This block joins the oil and air stages of a tool release cylinder. Heights are from the oil barrel's top end.

- Oil barrel: 80 mm outside, its seal 1.5 to 5.5 mm below the datum, 110 bar. The piston rests at 0, with a 46 mm hub 6 mm high.
- Air barrel: 108 x 100 mm, standing at 47 mm, 6.9 bar.
- Plunger: 25 mm, tip parked at 30.5 mm. It must trap the oil after 11 mm. Seals: U-cup 25 x 33 x 5, X-ring 3.53 mm; bush 25 x 28 x 10.
- M8 screws: eight from below on a 93 mm circle, up to 18 mm, 12.5 kN each; four from above on an 84 mm square, down to 31 mm.
- Sides, 55 mm from the axis: oil cup left, outlet at 29.5 mm, M5 screws 22 mm either side; R1/4 exhaust valve in front at 32 mm.
- An M6 bleed nipple.

The other parts weigh about 10 kg; the limit is 13. 1,500 a year.

Weight picks the material. The block has about 470 cm³, which is 1.3 kg in aluminium and 3.7 kg in steel, and steel would break the 13 kg limit. It is squared from 6061-T6 bar, turned from both ends for the seats, then milled, drilled and tapped.

The oil barrel's seat is 8 mm deep, enough to cover the seal and a 2 mm lead-in. The U-cup's groove runs from 19 to 24.5 mm, so the plunger's tip meets the lips after its 11 mm. The X-ring above parts oil from air.

A 4 mm drilling from the cup spans 27.5 to 31.5 mm. The parked tip leaves most of it open, so the chamber refills. A conical roof leads bubbles up to the plunger's bore, and the bleed hole lies level with the tip.

The lower screws have 26 mm of thread engaged: 12,500 / (π x 8 x 0.875 x 26) = 22 MPa, easy for aluminium. Only the top 18 mm is a full 110 mm square, for the upper bolts' threads. Below it the block is round, with pads at the sides.

The model, in FreeCAD:

```python
"""Middle block, from its underside: the oil barrel's top end lies at z = 8."""

import math
import FreeCAD as App
import Part
from FreeCAD import Vector

AIR_BORE = 100
PLUNGER_D = 25
EDGE = 0.5
RAMP_L, RAMP_ANGLE = 2, 20  # on each edge that a seal is pushed over
RAMP = RAMP_L * math.tan(math.radians(RAMP_ANGLE))
SPIGOT_H, SPIGOT_PLAY = 2.5, 0.06
SEAL_GAP = 0.3
BUSH_ROOM = 0.5
FACE_CORD, FACE_SINK, FACE_W = 1.5, 1.15, 2  # O-ring between two faces, and its groove
POINT = math.tan(math.radians(31))  # height of a drill's point over its radius
G14 = 13.16
CORE = {4: 3.3, 5: 4.2, 6: 5, 8: 6.8, G14: 11.8}
PORT_THREAD = 12.5
STACK_CIRCLE = 93
STACK_N = 8
OIL_OD = 80
BARREL_SINK = 8
HUB_D = 46
HUB_H = 6
BLOCK_W, BLOCK_H, BLOCK_R, BLOCK_D = 110, 55, 13, 108
PAD_Z, EAR_Z, PAD_W, CUP_PAD_W, PAD_R = 25, 37, 28, 60, 8
STACK_THREAD, STACK_DRILL = 30, 32.5
OIL_ROOF_D, OIL_ROOF_H = 54, 1  # the rim round it stops the piston on its solid crown
DOME_D, DOME_Z, DOME_H = HUB_D + 2, BARREL_SINK + HUB_H + OIL_ROOF_H, 3  # its cone leads air up to the plunger's bore
U_OD = 33
U_W = 5.5
PRESSURE_SEAL_Z = 27
X_ROOT = 31.1
X_W = 4
PARTING_SEAL_Z = 41.5
FEED_D, FEED_Z = 4, 37.5  # drilling from the cup
PLUNGER_BUSH_OD, PLUNGER_BUSH_L = 28, 10
AIR_PORT_Z, AIR_PORT_DEPTH, AIR_HOLE, AIR_HOLE_R = 40, 22, 8, 38  # passage
BLEED_Z, BLEED_ANGLE, BLEED_SEAT_R, BLEED_SEAT_D = 38.5, -30, 53, 15  # level with the parked plunger's tip
BLEED_D, BLEED_THREAD, BLEED_DEPTH, BLEED_HOLE = 6, 11, 13, 3
CUP_SCREW_Y = 22
CUP_THREAD = 14
CUP_DRILL = 17
TIE_SQUARE = 84
END_RING = 103  # O-rings on the barrel's end faces
BLEED_WAY = Vector(math.cos(math.radians(BLEED_ANGLE)), math.sin(math.radians(BLEED_ANGLE)), 0)
STACK_ANGLES = [math.radians((i + 0.5) * 360 / STACK_N) for i in range(STACK_N)]
STACK_XY = [(STACK_CIRCLE / 2 * math.cos(a), STACK_CIRCLE / 2 * math.sin(a)) for a in STACK_ANGLES]
CORNERS = [(1, 1), (-1, 1), (-1, -1), (1, -1)]
TIE_XY = [(i * TIE_SQUARE / 2, j * TIE_SQUARE / 2) for i, j in CORNERS]
X, Y, Z = Vector(1, 0, 0), Vector(0, 1, 0), Vector(0, 0, 1)


def disc(d, z, h, x=0, y=0):
    return Part.makeCylinder(d / 2, h, Vector(x, y, z))


def bevel(shape, size, *rims):
    """Chamfers the round edges given as (diameter, height)."""
    circles = [e for e in shape.Edges if isinstance(e.Curve, Part.Circle)]
    picked = [e for e in circles
              if any(abs(e.Curve.Radius - d / 2) < 1e-3 and (e.Curve.Center - Z * z).Length < 1e-3 for d, z in rims)]
    return shape.makeChamfer(size, picked)


def end_groove(z):
    """For the O-ring on an end of the air barrel, from z upward."""
    outside = disc(END_RING + FACE_CORD + FACE_W, z, FACE_SINK)
    return outside.cut(disc(END_RING + FACE_CORD - FACE_W, z, FACE_SINK))


def drilled(point, way, d, depth, thread=0, thread_depth=0):
    """A hole that opens at point along way and ends in the drill's point, and its thread."""
    r = d / 2
    profile = [Vector(0, 0, -depth - r * POINT), Vector(r, 0, -depth)]
    if thread:
        profile += [Vector(r, 0, -thread_depth), Vector(thread / 2, 0, -thread_depth), Vector(thread / 2, 0, 0)]
    else:
        profile += [Vector(r, 0, 0)]
    profile += [Vector(0, 0, 0), profile[0]]
    hole = Part.Face(Part.makePolygon(profile)).revolve(Vector(0, 0, 0), Z, 360)
    hole.Placement = App.Placement(point, App.Rotation(Z, way))
    return hole


def tapped(point, way, thread, thread_depth, depth):
    return drilled(point, way, CORE[thread], depth, thread, thread_depth)


def rounded_square(z, h):
    box = Part.makeBox(BLOCK_W, BLOCK_W, h, Vector(-BLOCK_W / 2, -BLOCK_W / 2, z))
    return box.makeFillet(BLOCK_R, [e for e in box.Edges if e.BoundBox.ZLength > 1])


def pads(z, h):
    """The block's round part, with a pad on each side."""
    reach = 0.75 * BLOCK_W
    plan = disc(BLOCK_D, z, h).fuse([
        Part.makeBox(PAD_W, 2 * reach, h, Vector(-PAD_W / 2, -reach, z)),
        Part.makeBox(2 * reach, PAD_W, h, Vector(-reach, -PAD_W / 2, z)),
        Part.makeBox(reach, CUP_PAD_W, h, Vector(-reach, -CUP_PAD_W / 2, z)),
    ]).removeSplitter()
    corners = [e for e in plan.Edges
               if e.BoundBox.ZLength > 1 and math.hypot(e.CenterOfMass.x, e.CenterOfMass.y) < BLOCK_W / 2]
    return plan.makeFillet(PAD_R, corners)


spigot, top = AIR_BORE - SPIGOT_PLAY, BLOCK_H + SPIGOT_H
padded = pads(PAD_Z, EAR_Z - PAD_Z).common(rounded_square(PAD_Z, EAR_Z - PAD_Z))
block = padded.fuse([
    rounded_square(EAR_Z, BLOCK_H - EAR_Z),
    disc(BLOCK_D, 0, PAD_Z),
    disc(spigot, BLOCK_H, SPIGOT_H),
]).removeSplitter()

oil_r, plunger_r = (OIL_OD + SPIGOT_PLAY) / 2, (PLUNGER_D + SEAL_GAP) / 2
for tool in [
    end_groove(BLOCK_H - FACE_SINK),
    disc(2 * plunger_r, 0, top),
    disc(2 * oil_r, 0, BARREL_SINK),
    disc(OIL_ROOF_D, BARREL_SINK, OIL_ROOF_H),
    disc(DOME_D, 0, DOME_Z),
    Part.makeCone(DOME_D / 2, plunger_r, DOME_H, Z * DOME_Z),
    disc(U_OD, PRESSURE_SEAL_Z, U_W),
    disc(X_ROOT, PARTING_SEAL_Z, X_W),
    disc(PLUNGER_BUSH_OD, top - PLUNGER_BUSH_L - BUSH_ROOM, BLOCK_H),
    Part.makeCone(oil_r + RAMP, oil_r, RAMP_L),  # the lead-in for a seal
]:
    block = block.cut(tool)
block = bevel(block.removeSplitter(), EDGE, (BLOCK_D, 0), (spigot, top), (PLUNGER_BUSH_OD, top))

holes = [tapped(Vector(x, y, 0), -Z, 8, STACK_THREAD, STACK_DRILL) for x, y in STACK_XY]
holes += [disc(8, EAR_Z, BLOCK_H, x, y) for x, y in TIE_XY]
holes.append(tapped(Vector(0, -BLOCK_W / 2, AIR_PORT_Z), -Y, G14, PORT_THREAD, AIR_PORT_DEPTH))
holes.append(drilled(Vector(0, -AIR_HOLE_R, top), Z, AIR_HOLE, top - AIR_PORT_Z))
holes.append(drilled(Vector(-BLOCK_W / 2, 0, FEED_Z), -X, FEED_D, (BLOCK_W - PLUNGER_D) / 2))
holes += [tapped(Vector(-BLOCK_W / 2, j * CUP_SCREW_Y, FEED_Z), -X, 5, CUP_THREAD, CUP_DRILL) for j in (1, -1)]
bleed_seat = BLEED_WAY * BLEED_SEAT_R + Z * BLEED_Z
holes.append(Part.makeCylinder(BLEED_SEAT_D / 2, BLEED_SEAT_R, bleed_seat, BLEED_WAY))
holes.append(tapped(bleed_seat, BLEED_WAY, BLEED_D, BLEED_THREAD, BLEED_DEPTH))
holes.append(drilled(bleed_seat, BLEED_WAY, BLEED_HOLE, BLEED_SEAT_R - PLUNGER_D / 2))
for hole in holes:
    block = block.cut(hole)

result = block.removeSplitter()
Part.show(result)
```
